Please design the lid for an insulated box round a heat exchanger at about -80 °C. The box's four walls end level. Together they measure 133 x 157 mm outside, and each is 19 mm thick. No pipe or wire passes through the top, and no metal inside comes closer than 5 mm to it.

There is 50 mm of free height above, but only 20 mm over one of the short edges. The room is at 25 °C, and a pan under the box catches what sweats off it. The lid may let in up to 5 W. It goes on last, when all pipes are brazed, and comes off only for a repair. It carries nothing but a thin cable. 150 a year.

Moist air must not creep in and freeze, so the lid is closed-cell foam, cemented down all round. It covers the walls' full outline, 133 x 157 mm, and so lies on a 19 mm wide edge on every side. That makes a long joint for the cement, and the piece needs no step or rebate.

Its thickness is 19 mm, the same as the walls. The inner opening is 95 x 119 mm, or 0.0113 m². With 0.04 W/m K, the leak is 0.04 / 0.019 x 0.0113 x 105 = 2.5 W. Doubling the foam would save little more than 1 W.

The outside will still be only a few degrees above zero and will sweat in a damp room, which the pan allows for. A plain rectangle cut from sheet needs no mould, and a repairer can cut a new one with a knife.

The model, in CadQuery:

```python
"""Cold box lid."""

import cadquery as cq

FOAM_T = 19
COLD_X = (-261, -128)
COLD_Y = (0, 157)

result = (
    cq.Workplane("XY", origin=(COLD_X[0], COLD_Y[0], 0))
    .box(COLD_X[1] - COLD_X[0], COLD_Y[1] - COLD_Y[0], FOAM_T, centered=False)
)
```
